A sprayer's piston needs one elastic piece that does two jobs: it pumps water, and it works the vent that lets air into the bottle. The datum is the plunger's inner end; distances run outward.

- Seat: a groove 9 mm in diameter, from 1.6 to 4.0 mm, between 10 mm lands. A wider guide starts at 5.8 mm; it has four flats, 11.2 mm across, along which the vent's air passes.
- Bore: 12.0 to 12.3 mm over the stroke, smooth, greased with silicone.
- Vent port in the bore's wall: 1 mm wide, centred at 2.1 mm when the plunger is at rest.
- At rest the port is closed off from the pump and from outside. During the 9.3 mm inward stroke it opens to the outside, never to the pump.
- Pressure: 3 bar in use, 16 bar if the nozzle is blocked.
- The return spring has 14 N at rest, so drag must stay well below that.
- 5,000 strokes; 300,000 a year.

Two lips back to back answer both jobs. At rest they touch the bore 0.4 and 5.2 mm from the plunger's end, and the port lies between them, from 1.6 to 2.6 mm. As the plunger moves in, the outer lip has passed the port after 3.6 mm and air can enter. The pumping lip moves away from the port and never crosses it.

The lips are 12.8 mm across when free, so the bore bends them in by 0.25 to 0.4 mm a side. They are about 0.8 mm thick and stand free over the plunger's lands, so they follow the bore's taper, and water pressure pushes the pumping lip outward. I estimate the drag at 2 to 3 N, to be tested, as is the 16 bar case.

The material is TPE of 70 Shore A, injection moulded. The mould parts at the tip of one lip, and the bevelled sealing edges stay free of flash. The 8.7 mm bore stretches onto the 9 mm groove. Both ends are alike, so it cannot be fitted the wrong way round.

CAD program (OpenSCAD, mm):

```openscad
// Piston seal. Two thin, bevelled lips back to back: the pumping lip at 0, the vent lip behind it. It fits either way round.

$fn = 96;

SEAL_L = 5.6;
SEAL_BORE_R = 4.5;
SEAL_STRETCH = 0.15;
SEAL_WAIST_R = 5.7;
LAND_R = 5;
LAND_L = 1.6;

// both lips stand free over the plunger's lands
LIP_R = 6.4;
LIP_T = 0.8;
LIP_BEVEL = 0.4;

lip = [
    [SEAL_BORE_R - SEAL_STRETCH, -LAND_L],
    [LAND_R + 0.1, -LAND_L],
    [LIP_R - LIP_T + 0.1, 0],
    [LIP_R - 0.25, 0],
    [LIP_R, -LIP_BEVEL],
    [SEAL_WAIST_R, -LAND_L - 0.7],
];

module seal() {
    rotate_extrude()
        polygon(concat(
            lip,
            [for (i = [len(lip) - 1 : -1 : 0]) [lip[i][0], -SEAL_L - lip[i][1]]]
        ));
}

seal();
```
